Under each lift motor of a drone, a streamlined shell closes the lower half of the pod. Distances run forward from the boom's middle, heights from the pod's parting plane. The shell starts at 170 mm, where the boom's section is 33 mm wide and 10 deep; there it is glued over a spigot 30.5 mm wide and 8.65 deep, and is glued again to a former at 245. A motor 53 mm across, leaning 2°, hangs out of it at 362. A motor controller, 26 x 40 mm, is centred at 305, and its cooling fins reach 18 mm down and need moving air. One 2.2 mm screw at 398 comes up through the shell to hold the removable top. Rotor blades pass 50 mm below the plane. We need 400 a year, for outdoor use.

It carries little but air load, so a thin shell will do. I vacuum-form ABS in a hollow tool, 1.2 mm thick, with walls that lean 1.5° to release. It is painted white, since bare ABS turns brittle in the sun. At 400 a year one tool serves all four corners of the aircraft, since the shape is symmetrical.

The body is 79 mm wide and 20 mm deep at the motor, tapers to the boom's section behind, and ends in a round nose 62 mm ahead of the motor's axis.

The motor's opening is 57 mm, 2 mm clear all round, of which the lean takes about half a millimetre. A window of 28 x 42 mm lets the controller's fins stand in the air that the rotor draws. Between the two openings a bridge of 7.5 mm remains and keeps the shell in shape. A 2.4 mm hole passes the screw.

CAD program (build123d, mm):

```python
"""Pod bottom."""

import math
from bisect import bisect
from functools import cache
from itertools import accumulate
from build123d import *

DRAFT = 1.5
SEAM = 0.09  # half the gap between the pod's two formed halves
FIT = 0.15  # bond line at the rear end
HULL_ROWS = ((422, 0, 0, 0, 2.1, 2.1), (385, 48, 46, 38, 2.1, 2.1), (330, 76, 72, 57, 2.1, 2.1), (250, 95, 91, 67, 2.1, 2.1),
             (150, 101, 101, 75, 2.1, 2.1), (50, 101, 103, 82, 2.1, 2.1), (-60, 98, 98, 88, 2.1, 2.1), (-160, 91, 89, 87, 2.1, 2.1),
             (-270, 78, 78, 76, 2.1, 2.1), (-360, 64, 67, 63, 2.1, 2.1), (-470, 48, 54, 48, 2.1, 2.1), (-570, 37, 43, 36, 2.1, 2),
             (-680, 29, 33, 29, 2, 2), (-800, 24, 24, 24, 2, 2))
ROTOR_Y = 362
POD_ROWS = ((424, 0, 0, 0, 2.2, 2.2), (410, 19, 10, 10, 2.2, 2.2), (388, 33, 17, 17, 2.2, 2.3), (358, 39.5, 20, 20, 2.3, 2.4), (330, 36, 20, 19, 2.3, 2.4),
            (300, 24, 19, 14, 2.4, 2.6), (270, 17, 19, 11, 2.8, 3), (230, 16, 19, 10, 3, 3), (140, 17, 19, 10, 3, 3))
POD_WALL = 1.2
POD_JOINT = 170
POD_OPENING = 57
POD_SCREW_Y = 398
ESC = (26, 40, 12)
ESC_Y = 305


def boss(d, z0, z1, *spots, on=Location(), mode=Mode.ADD):
    with BuildSketch(Plane(on * Pos(0, 0, z0))) as sketch:
        with Locations(*spots or [(0, 0)]):
            Circle(d / 2)
    extrude(sketch.sketch, amount=z1 - z0, mode=mode)


def bore(d, z0, z1, *spots, on=Location()):
    boss(d, z0, z1, *spots, on=on, mode=Mode.SUBTRACT)


def pad(width, length, z0, z1, *spots, r=0, on=Location(), mode=Mode.ADD):
    with BuildSketch(Plane(on * Pos(0, 0, z0))) as sketch:
        with Locations(*spots or [(0, 0)]):
            if 2 * r >= min(width, length):
                SlotOverall(max(width, length), min(width, length), rotation=90 * (length > width))
            elif r:
                RectangleRounded(width, length, r)
            else:
                Rectangle(width, length)
    extrude(sketch.sketch, amount=z1 - z0, mode=mode)


def pocket(width, length, z0, z1, *spots, r=0, on=Location()):
    pad(width, length, z0, z1, *spots, r=r, on=on, mode=Mode.SUBTRACT)


def eased(rows, at):
    """The row at a place between the given ones, on curves that pass through them and never overshoot."""
    steps = [b[0] - a[0] for a, b in zip(rows, rows[1:])]
    rates = [[(v - u) / h for u, v in zip(a[1:], b[1:])] for a, b, h in zip(rows, rows[1:], steps)]
    slopes = [rates[0], *([2 * p * q / (p + q) if p * q > 0 else 0 for p, q in zip(a, b)] for a, b in zip(rates, rates[1:])), rates[-1]]
    k = min(max(bisect([r[0] for r in rows], at) - 1, 0), len(steps) - 1)
    t, h = (at - rows[k][0]) / steps[k], steps[k]
    return [(1 + 2 * t) * (1 - t) ** 2 * a + t * (1 - t) ** 2 * h * p + t * t * (3 - 2 * t) * b + t * t * (t - 1) * h * q
            for a, b, p, q in zip(rows[k][1:], rows[k + 1][1:], slopes[k], slopes[k + 1])]


def girth(rows, y, inset=0, lead=0):
    """Half width, height above and depth below the parting of a round-nosed body, inset under its skin and lead behind y; then its fullness."""
    nose = rows[0][0]
    along = [(math.sqrt(nose - r[0]), *r[1:]) for r in rows]
    here, aft = eased(along, math.sqrt(nose - y)), eased(along, math.sqrt(nose - y + 0.01))
    slopes = [(b - a) / 0.01 for a, b in zip(here[:3], aft)]
    return [v + s * lead - inset * math.hypot(1, s) for v, s in zip(here, slopes)] + here[3:]


def arch(y, half, high, power):
    """Half a section across Y: a full ellipse that leans in from the parting by the draft."""
    lean, turns = math.tan(math.radians(DRAFT)) * abs(high), [k * math.pi / 200 for k in range(201)]
    rise = [math.sin(t) ** (2 / power) if 0 < k < 200 else 0 for k, t in enumerate(turns)]
    fine = [Vector((half - lean * r) * math.copysign(abs(math.cos(t)) ** (2 / power), math.cos(t)), y, high * r) for t, r in zip(turns, rise)]
    run = [0, *accumulate((b - a).length for a, b in zip(fine, fine[1:]))]
    spots = [(bisect(run, s := run[-1] * k / 12) - 1, s) for k in range(1, 12)]
    points = [fine[0], *(fine[i] + (fine[i + 1] - fine[i]) * ((s - run[i]) / (run[i + 1] - run[i])) for i, s in spots), fine[-1]]
    ways = [Vector(-lean, 0, way * high).normalized() * (run[-1] / 12) for way in (1, -1)]
    return Edge.make_spline(points, ways, parameters=list(range(13)), scale=False)


def ring(y, half, above, below, upper, lower, side=0, past=0):
    """A whole section, or its upper (1) or lower (-1) half on a skirt that reaches past the parting."""
    top, bottom = arch(y, half, above, upper), arch(y, half, -below, lower)
    if not side:
        return Wire([top, bottom])
    skirt = [(-half, y, 0), (-half - 0.1, y, -side * past), (half + 0.1, y, -side * past), (half, y, 0)]
    return Wire([top if side > 0 else bottom, *(Edge.make_line(a, b) for a, b in zip(skirt, skirt[1:]))])


@cache
def pod_form(rows, end, inset=0, side=0, past=0):
    """A round-nosed body from its nose back to y = end."""
    nose, length, rings = rows[0][0], rows[0][0] - end, []
    for k in range(41):  # the sections crowd toward the nose
        y = nose - length * (math.sqrt(1.4 * ((k + 0.35) / 40.35) ** 2 + 0.04) - 0.2)
        slope = (girth(rows, y - 0.01)[0] - girth(rows, y)[0]) / 0.01
        lead = inset * max(slope, 0) / math.hypot(1, slope) * (k < 40)
        rings.append(ring(y - lead, *girth(rows, y, inset, lead), side, past))
    return Solid.make_loft(rings)


def hull_height(x, y, side, rows=HULL_ROWS):
    half, above, below, upper, lower = girth(rows, y)
    high, power, share = (above, upper, 1) if side > 0 else (below, lower, 1)
    for _ in range(8):
        share = max(1 - abs(x / (half - math.tan(math.radians(DRAFT)) * high * share)) ** power, 0) ** (1 / power)
    return side * high * share


def on_hull(x, y, side, rows=HULL_ROWS):
    """A place on the back (1) or belly (-1), with Z pointing out of it."""
    z = hull_height(x, y, side, rows)
    across, ahead = Vector(0.2, 0, hull_height(x + 0.1, y, side, rows) - hull_height(x - 0.1, y, side, rows)), Vector(0, 0.1, hull_height(x, y + 0.1, side, rows) - z)
    return Plane((x, y, z), x_dir=across, z_dir=across.cross(ahead) * side).location


@cache
def half_shell(rows, end, wall, side):
    with BuildPart() as shell:
        add(pod_form(rows, end - 8, 0, side, 1))
        add(pod_form(rows, end - 12, wall, side, 2), mode=Mode.SUBTRACT)
        pad(400, 1200, side * SEAM, side * 200, (0, end + FIT + 600), mode=Mode.INTERSECT)
    return shell.part


ESC_WINDOW = (ESC[0] + 2, ESC[1] + 2)
POD_SCREW = on_hull(0, POD_SCREW_Y, -1, POD_ROWS)


@cache
def make_pod_bottom():
    with BuildPart() as shell:
        add(half_shell(POD_ROWS, POD_JOINT, POD_WALL, -1))
        bore(POD_OPENING, -40, 0, (0, ROTOR_Y))
        pocket(*ESC_WINDOW, -40, 0, (0, ESC_Y), r=3.5)  # the controller's fins stand in the air that the rotor draws
        bore(2.4, -4, 1, on=POD_SCREW)
    return shell.part


result = make_pod_bottom()
```
